A toy robot's foot drive steps its motor down through several equal stages of 2.5:1. This gear forms the middle of two of them.

- It turns freely on a fixed 2 mm steel pin.
- The gears before and after it sit on parallel axes 10.55 mm away. Teeth are module 0.5 with a 20° pressure angle. It is driven by a 12-tooth pinion and drives a 30-tooth wheel with 2 mm of face.
- The driven wheel's near face lies 2.7 mm along the pin from the near face of this gear's own wheel.
- Posts 4.2 mm across round the pins limit it endwise, 2.15 mm before that datum face and 5.05 mm after it. The neighbouring pins have such posts too. In one of the gear's two places the driven wheel sits on a turning axle instead, whose collar, 4.8 mm across, lies from 1.7 to 2.7 mm after the datum face.
- Worst load: 37 mN m at the driven wheel, with the motor stalled.
- Greased and quiet; 400,000 a year.

Wheel and pinion are one acetal moulding, which runs on steel with little wear and needs no joint between them.

The ratio and centre distance give 30 and 12 teeth. A 12-tooth pinion would be undercut, so its profile is shifted by +0.3 and the wheel's by −0.3, which keeps the centre distance. The extra 0.05 mm of spacing adds running room.

The wheel is 2 mm wide. Its tips reach 7.8 mm from the axis and clear the next pin's post by 0.6 mm, and the axle's collar by 0.3 mm. The pinion runs on to 4.9 mm, past the far face of the wheel it drives. A hub 4.2 mm across extends 2 mm the other way, so the 2.1 mm bore is 6.9 mm long and the gear can't tilt much. End play is 0.3 mm.

At stall a pinion tooth carries 37 / 7.5 = 4.9 N, roughly 16 MPa at its root, which acetal takes easily.

CAD program (FreeCAD, mm):

```python
"""Compound gear."""

import math
import FreeCAD as App
import Part
from FreeCAD import Vector


def polar(centre, radius, angle):
    return centre + Vector(radius * math.cos(math.radians(angle)), radius * math.sin(math.radians(angle)), 0)


MODULE, SHIFT, BACKLASH = 0.5, 0.3, 0.08
PINION_TEETH = 12
WHEEL_TEETH = 30
GEAR_FACE = 2
GEAR_STEP = 2.7
GEAR_BORE = 2.1


def bore(d, v0, v1):
    """A moulded bore with a lead-in at each end."""
    lower = Part.makeCone(d / 2 + 0.2, d / 2, 0.3, Vector(0, 0, v0))
    middle = Part.makeCylinder(d / 2, v1 - v0 - 0.6, Vector(0, 0, v0 + 0.3))
    upper = Part.makeCone(d / 2, d / 2 + 0.2, 0.3, Vector(0, 0, v1 - 0.3))
    return middle.multiFuse([lower, upper])


def tooth_width(teeth, shift, radius):
    """Thickness of an involute tooth at that radius."""
    pressure = math.radians(20)
    involute = lambda a: math.tan(a) - a
    half = (math.pi / 2 + 2 * shift * math.tan(pressure) - BACKLASH / MODULE / 2) / teeth + involute(pressure)
    return 2 * radius * (half - involute(math.acos(min(MODULE * teeth / 2 * math.cos(pressure) / radius, 1))))


def spur(teeth, shift, v0, v1):
    """An involute gear of 20 degrees, with a tooth on +x."""
    pitch = MODULE * teeth / 2
    root, tip = pitch + MODULE * (shift - 1.25), pitch + MODULE * (shift + 0.95)
    start = max(pitch * math.cos(math.radians(20)), root)
    middle = (start + tip) / 2

    def on(r, way, k):
        half_angle = math.degrees(tooth_width(teeth, shift, r) / 2 / r)
        return polar(Vector(0, 0, v0), r, 360 * k / teeth + way * half_angle)

    edges = []
    for k in range(teeth):
        if start > root:
            edges.append(Part.LineSegment(on(root, -1, k), on(start, -1, k)).toShape())
        edges.append(Part.Arc(on(start, -1, k), on(middle, -1, k), on(tip, -1, k)).toShape())
        edges.append(Part.LineSegment(on(tip, -1, k), on(tip, 1, k)).toShape())
        edges.append(Part.Arc(on(tip, 1, k), on(middle, 1, k), on(start, 1, k)).toShape())
        if start > root:
            edges.append(Part.LineSegment(on(start, 1, k), on(root, 1, k)).toShape())
        edges.append(Part.LineSegment(on(root, 1, k), on(root, -1, (k + 1) % teeth)).toShape())
    return Part.Face(Part.Wire(edges)).extrude(Vector(0, 0, v1 - v0))


top = GEAR_STEP + GEAR_FACE + 0.2
gear = spur(WHEEL_TEETH, -SHIFT, 0, GEAR_FACE)
gear = gear.multiFuse([
    spur(PINION_TEETH, SHIFT, GEAR_FACE, top),
    Part.makeCylinder(4.2 / 2, 2, Vector(0, 0, -2)),
]).removeSplitter()
gear = gear.cut(bore(GEAR_BORE, -2, top)).removeSplitter()

result = gear
Part.show(result)
```
